The core carries a 1.75 kg pack of optical fibre that unwinds in seawater, and turns on two fixed steel journals. Measured from the pack's middle, positive to port, the 19.9 mm journals reach in from 24 mm shoulders at ±54 mm to ±38 mm, and about 1 mm of end play is wanted. The pack is 88 mm wide, on a foam sleeve of 68 mm free bore and 80 mm outside, between two side discs of 36.3 mm bore, each with three M4 countersunk screws on a 54 mm circle. A rotary optical joint's rotor, 12 mm across with a flat 5 mm from its axis, lies from -21 to -3 mm, must turn with the core, and its pigtail must reach the winding. A spring pushes with 8 N to starboard, drag is 0.1 N m, and no fibre in the pack may bend under 35 mm radius; one a year.

Acetal runs on wet steel without grease, so the core is its own bearing and needs no bushes. Both ends are bored 20.1 mm, which leaves 0.2 mm on the journals. The length is 107 mm between shoulders 108 mm apart, giving the 1 mm of play.

The body is 70 mm across. It stretches the foam sleeve by 3%, so the sleeve grips, and brings the first layer of fibre to 40 mm radius. The 36 mm hubs at the ends centre the side discs, and the M4 threads go into the solid faces.

A 12.1 mm bore in the middle holds the optical rotor. A set screw reaches its flat from the rim, through a 6 mm hole 17 mm deep, so the screw lies well under the winding. An 8 mm hole at +12 mm leads the pigtail out to the rim. The foam sleeve covers the hole, and from a plain hole the fibre would turn a right angle over a square edge within the sleeve's 5 mm, with the pack pressing on it. So a 3 mm wide groove runs from the hole out into the rim, the way the fibre is wound, which is clockwise from its inner end as seen from port. The groove's floor is rounded to 12 mm radius and runs out almost flush with the rim. The sleeve's designer is asked to slit it right through, 12 mm to port of its middle, from the hole for 80 mm round the core: over the groove, and on for a quarter turn in which the pigtail climbs to the first layer. The pigtail must be of ITU-T G.657.A1 fibre, which may bend to 10 mm.

It is turned and bored from both ends of one rod, then drilled and tapped in a jig, and the groove is milled last and its edges are rounded off.

The model, in CadQuery:

```python
"""Drum core."""

import math
import cadquery as cq

SIDES = (1, -1)  # port, starboard
DRUM_W = 88
CORE_D = 70
DRUM_HUB_D = 36
DRUM_PCD = 54
UPRIGHT_X = 55
STUB_D = 20
DRUM_FLOAT = {1: 0.8, -1: 0.2}  # the gaps drawn between the core's ends and the journals' shoulders; in use the spring closes the starboard one
COUPLING_D = 12
COUPLING_X = -21
ROTOR_L = 18


def around(r, angle, z=0):
    return cq.Vector(r * math.cos(math.radians(angle)), r * math.sin(math.radians(angle)), z)


def tapped(m, lead, engaged):
    """A thread that runs two pitches past the screw's tip, in a hole three pitches deeper, down from the origin: the thread at its major diameter, the blind end with the drill's point."""
    r = round((m - lead) * 20) / 40
    depth, tap_depth = engaged + 5 * lead, engaged + 2 * lead
    return (
        cq.Workplane("XZ")
        .polyline([
            (0, 0), (m / 2, 0), (m / 2, -tap_depth), (r, -tap_depth),
            (r, -depth), (0, -depth - r / math.tan(math.radians(59))),
        ])
        .close()
        .revolve(360, (0, 0, 0), (0, 1, 0))
    )


SHOULDER_X = UPRIGHT_X - 1
CORE_END, CORE_BORE, COUPLING_SEAT, CORE_FLOOR = {s: SHOULDER_X - DRUM_FLOAT[s] for s in SIDES}, STUB_D + 0.1, COUPLING_D + 0.1, -COUPLING_X - 1
DRUM_SCREWS = [around(DRUM_PCD / 2, a) for a in (60, 180, 300)]
ROTOR_SCREW_Z, ROTOR_SCREW_SINK, PIGTAIL_Z = COUPLING_X + ROTOR_L / 2, 17, 12  # the set screw on the rotor's flat, and the hole by which its pigtail reaches the pack
PIGTAIL_GROOVE, PIGTAIL_BEND = 3, 12  # width of the groove that leads the pigtail from its hole into the rim, and radius of its floor
PIGTAIL_TURN, PIGTAIL_OUT = (around(CORE_D / 2 + 0.1 - r, 138) for r in (PIGTAIL_BEND, 0))  # the floor's centre, and its end, a hair outside the rim

# the turned core, its square outer corners chamfered
drum = (
    cq.Workplane("XY", origin=(0, 0, -DRUM_W / 2))
    .circle(CORE_D / 2)
    .extrude(DRUM_W)
    .faces("|Z")
    .edges()
    .chamfer(0.5)
)
hub = (
    cq.Workplane("XY", origin=(0, 0, -CORE_END[-1]))
    .circle(DRUM_HUB_D / 2)
    .extrude(CORE_END[-1] + CORE_END[1])
)
seat = cq.Workplane("XY").circle(COUPLING_SEAT / 2).extrude(CORE_FLOOR + 1, both=True)
core = drum.union(hub).cut(seat)
for s in SIDES:
    bore = (
        cq.Workplane("XY", origin=(0, 0, s * CORE_FLOOR))
        .circle(CORE_BORE / 2)
        .extrude(s * (CORE_END[s] - CORE_FLOOR + 1))
    )
    core = core.cut(bore)
core = core.faces("<Z or >Z").edges().chamfer(0.5)

# the set screw's M5 thread, and the sink for its head
screw_x = CORE_D / 2 - ROTOR_SCREW_SINK
core = core.cut(cq.Workplane("YZ", origin=(0, 0, ROTOR_SCREW_Z)).circle(5 / 2).extrude(screw_x + 0.5))
core = core.cut(cq.Workplane("YZ", origin=(screw_x, 0, ROTOR_SCREW_Z)).circle(6 / 2).extrude(ROTOR_SCREW_SINK + 1))

# M4 threads in both ends of the drum
thread = tapped(4, 0.7, 11).translate((0, 0, DRUM_W / 2))
for tool in (thread, thread.mirror("XY")):
    for p in DRUM_SCREWS:
        core = core.cut(tool.translate(p))

# the pigtail's hole
core = core.cut(cq.Workplane("YZ", origin=(0, 0, PIGTAIL_Z)).circle(8 / 2).extrude(-(CORE_D / 2 + 1)))

# the pigtail's groove, with its rounded floor
floor_mid = PIGTAIL_TURN + around(PIGTAIL_BEND, (138 + 270) / 2)
pigtail_groove = (
    cq.Workplane("XY", origin=(0, 0, PIGTAIL_Z - PIGTAIL_GROOVE / 2))
    .moveTo(PIGTAIL_TURN.x, 0)
    .lineTo(PIGTAIL_TURN.x, PIGTAIL_TURN.y - PIGTAIL_BEND)
    .threePointArc((floor_mid.x, floor_mid.y), (PIGTAIL_OUT.x, PIGTAIL_OUT.y))
    .lineTo(PIGTAIL_TURN.x - CORE_D / 2, PIGTAIL_OUT.y)
    .lineTo(PIGTAIL_TURN.x - CORE_D / 2, 0)
    .close()
    .extrude(PIGTAIL_GROOVE)
)

result = core.cut(pigtail_groove)
```
